This is the body of the plug that ends a duct robot's tether, and the crew haul the robot back by it with up to 250 N. From its inner end, the robot's bore is 12 mm for the first 14, then 14 mm to the rear wall at 23; outside, 11 more is free in a slot 14.6 wide. An M4 cone-point screw comes in from the side at 18.5. The plug takes a contact insert 7.95 in diameter and 3.5 long with a 2 mm key in line with that screw, 13.5 of soldered cores, a crimp anchor 7.9 × 6 on a 6 mm cable, and a 10 mm steel conduit. The cores are potted last. It must seal in the 12 mm bore with a 9.5 × 1.5 O-ring. Sixty a year.

The pull comes in at the anchor and leaves at the screw, so those two lie close together. An 8 mm room, 23 deep, ends in a shoulder round a 6.5 hole. The anchor bears there on 15.8 mm², which is 16 MPa at 250 N.

The screw's cone sits in a dimple 1.8 deep. In an 11.95 sleeve that would leave under 0.2 of wall, so a collar of 13.95 gives it 1.2. The collar's front face also stops the plug at its depth. The O-ring groove leaves 0.85 of wall, but lies ahead of the screw, out of the pull.

The rear end has a 10.05 socket, 9.5 deep, with 0.95 of wall to crimp on the conduit. The sleeve is turned from stainless bar. Dimple, 3 mm potting hole and key notch lie in one line, so the mill cuts them in one setting.

The model, in FreeCAD:

```python
"""Tether sleeve. The body of the tether's plug, which one set screw locks in the tail. It is crimped on the conduit; the anchor, crimped on the cable's aramid braid, pulls on its inner shoulder."""

import math
import FreeCAD as App
import Part
from FreeCAD import Vector

SLIP = 0.05
LEAD_IN = 0.4
DIMPLE_D = 3.6
SLEEVE_RING = (9.5, 1.5)
GLAND = {1: (1.5, 0.75), 1.5: (2, 1.15)}  # width and depth of the groove for a cord, which is squeezed by a quarter
TAIL_L = 77
TETHER_D = 10
TETHER_BORE = 6.5
SLEEVE_X, SLEEVE_D, SLEEVE_L, SLEEVE_SOCKET_L, SLEEVE_RING_AT, SLEEVE_SCREW_X = 54, 12, 34, 9.5, 10.5, 72.5
SLEEVE_COLLAR_D, SLEEVE_COLLAR_AT, SLEEVE_ROOM_D, SLEEVE_KEY_W, SLEEVE_KEY_L, SLEEVE_FILL_D, SLEEVE_FILL_AT = 14, 14, 8, 2, 3, 3, 7
WIRING_L = 13.5
ANCHOR_L = 6
TETHER_PLUG_SEAT = 3.5


def broken(corners):
    """The outline through corners (r, z); a third figure chamfers that corner."""
    points = []
    for k, (r, z, *edge) in enumerate(corners):
        for other in (corners[k - 1], corners[(k + 1) % len(corners)]) if edge else ():
            share = edge[0] / math.hypot(other[0] - r, other[1] - z)
            points.append((r + (other[0] - r) * share, z + (other[1] - z) * share))
        points += [] if edge else [(r, z)]
    return points


def half_section(corners):
    points = [Vector(r, 0, z) for r, z in broken(corners)]
    return Part.Face(Part.makePolygon(points + points[:1]))


SLEEVE_R, SLEEVE_COLLAR_R, SLEEVE_SOCKET_D = (SLEEVE_D - SLIP) / 2, (SLEEVE_COLLAR_D - SLIP) / 2, TETHER_D + SLIP
SLEEVE_ROOM_L = TETHER_PLUG_SEAT + WIRING_L + ANCHOR_L
SLEEVE_GROOVE = (SLEEVE_D - 2 * GLAND[SLEEVE_RING[1]][1], SLEEVE_RING_AT, SLEEVE_RING_AT + GLAND[SLEEVE_RING[1]][0])  # diameter, start, end
SLEEVE_PROFILE = [(SLEEVE_ROOM_D / 2, 0, 0.3), (SLEEVE_R, 0, LEAD_IN), (SLEEVE_R, SLEEVE_COLLAR_AT), (SLEEVE_COLLAR_R, SLEEVE_COLLAR_AT, 0.3), (SLEEVE_COLLAR_R, TAIL_L - SLEEVE_X, 0.3),
                  (SLEEVE_R, TAIL_L - SLEEVE_X), (SLEEVE_R, SLEEVE_L, 0.3), (SLEEVE_SOCKET_D / 2, SLEEVE_L, 0.3),
                  (SLEEVE_SOCKET_D / 2, SLEEVE_L - SLEEVE_SOCKET_L), (TETHER_BORE / 2, SLEEVE_L - SLEEVE_SOCKET_L), (TETHER_BORE / 2, SLEEVE_ROOM_L), (SLEEVE_ROOM_D / 2, SLEEVE_ROOM_L)]


def sleeve_key(play=0.0):
    """The outline of the notch in the sleeve's mouth, which lies in line with the set screw's dimple."""
    r = (SLEEVE_KEY_W - play) / 2
    z = SLEEVE_KEY_L - play / 2 - r
    return Part.Face(Part.Wire([
        Part.Arc(Vector(0, r, z), Vector(0, 0, z + r), Vector(0, -r, z)).toShape(),
        Part.LineSegment(Vector(0, -r, z), Vector(0, -r, -z)).toShape(),
        Part.Arc(Vector(0, -r, -z), Vector(0, 0, -z - r), Vector(0, r, -z)).toShape(),
        Part.LineSegment(Vector(0, r, -z), Vector(0, r, z)).toShape(),
    ]))


d, start, end = SLEEVE_GROOVE
sleeve = half_section(SLEEVE_PROFILE).revolve(Vector(0, 0, 0), Vector(0, 0, 1), 360)
groove = half_section([(d / 2, start), (SLEEVE_D, start), (SLEEVE_D, end), (d / 2, end)])
sleeve = sleeve.cut(groove.revolve(Vector(0, 0, 0), Vector(0, 0, 1), 360))
dimple = Part.makeCone(DIMPLE_D / 2, 0, DIMPLE_D / 2, Vector(-SLEEVE_COLLAR_R, 0, SLEEVE_SCREW_X - SLEEVE_X), Vector(1, 0, 0))
sleeve = sleeve.cut(dimple)
sleeve = sleeve.cut(sleeve_key().extrude(Vector(-SLEEVE_D, 0, 0)))
# the wired plug is potted through this hole
sleeve = sleeve.cut(Part.makeCylinder(SLEEVE_FILL_D / 2, SLEEVE_R, Vector(-SLEEVE_R, 0, SLEEVE_FILL_AT), Vector(1, 0, 0)))

result = sleeve
Part.show(result)
```
